- Closes the filler of a 40 litre spray tank on a drone and lets air in as the liquid is pumped out.
- Neck: HDPE, 100 mm bore, outside thread 118 mm with 4 mm pitch, 22 mm long.
- Gasket on the neck: 117 × 101 mm, 2.5 mm thick, to be squeezed to 2 mm.
- Vent valve, bought: a rubber umbrella 24 mm across that lies inside the cap, with a 12 mm stem for a plate 3 mm thick. It lifts at about 1 kPa and must cover every air opening.
- Air: up to 12 litres a minute.
- Sloshing liquid presses with up to 10 kPa.
- Opened many times a day with wet gloves. Herbicide and fertiliser.
- 30,000 a year.

Polypropylene stands the chemicals and moulds well. The thread is formed on an unscrewing core, so nothing is machined.

The top is 3 mm thick, as the valve's stem asks. At 10 kPa over the gasket's circle the stress round the centre hole is about 8 MPa. The air holes may double that, which polypropylene still bears, and four radial ribs stiffen the top further.

Eight air holes of 2.5 mm lie on a 9.5 mm radius, all under the 12 mm radius of the umbrella. Together they have 39 mm², so 12 L/min of air passes at about 5 m/s and loses far less pressure than the valve's own 1 kPa. Pins in the mould form them.

The skirt is 24 mm deep and covers the neck's thread with the gasket squeezed. Twelve ribs stand out to 134 mm, so that a wet glove can turn it.

The model, in CadQuery:

```python
"""Tank cap. z = 0 is the face that presses the gasket."""

import cadquery as cq

DRAFT = 1
FILLER_D = 118
CAP_D = 134
CAP_H = 24
CAP_WALL = 3
CAP_RIBS = 12
AIR_HOLES = 8
AIR_HOLE_D = 2.5
AIR_HOLE_R = 9.5


def oblong(width, depth, r):
    return cq.Sketch().rect(width, depth).vertices().fillet(r)


def around(count, radius, z, feature):
    return (
        cq.Workplane("XY", origin=(0, 0, z))
        .polarArray(radius, 0, 360, count)
        .eachpoint(lambda place: feature.val().moved(place), useLocalCoordinates=True)
    )


skirt = FILLER_D / 2 + CAP_WALL
profile = [
    (6, 0), (FILLER_D / 2 - 0.1, 0), (FILLER_D / 2 + 0.1, -CAP_H), (skirt + 0.8, -CAP_H), (skirt, CAP_WALL - 1), (skirt - 1, CAP_WALL),
    (19, CAP_WALL), (18.7, CAP_WALL + 5), (16.7, CAP_WALL + 5), (16.4, CAP_WALL), (6, CAP_WALL),
]
grip_rib = cq.Workplane("XY").placeSketch(oblong(CAP_D / 2 - skirt + 1, 5, 1)).extrude(CAP_H + 1, taper=1.5)
top_rib = cq.Workplane("XY").placeSketch(oblong(38, 3, 1)).extrude(4, taper=3)
air_holes = (
    cq.Workplane("XY")
    .polarArray(AIR_HOLE_R, 0, 360, AIR_HOLES)
    .circle(AIR_HOLE_D / 2)
    .extrude(CAP_WALL, taper=-DRAFT)
)

result = (
    cq.Workplane("XZ")
    .polyline(profile)
    .close()
    .revolve(360, (0, 0), (0, 1))
    .union(around(CAP_RIBS, (CAP_D / 2 + skirt - 1) / 2, -CAP_H, grip_rib))
    .union(around(4, 37, CAP_WALL, top_rib))
    .cut(air_holes)
)
```
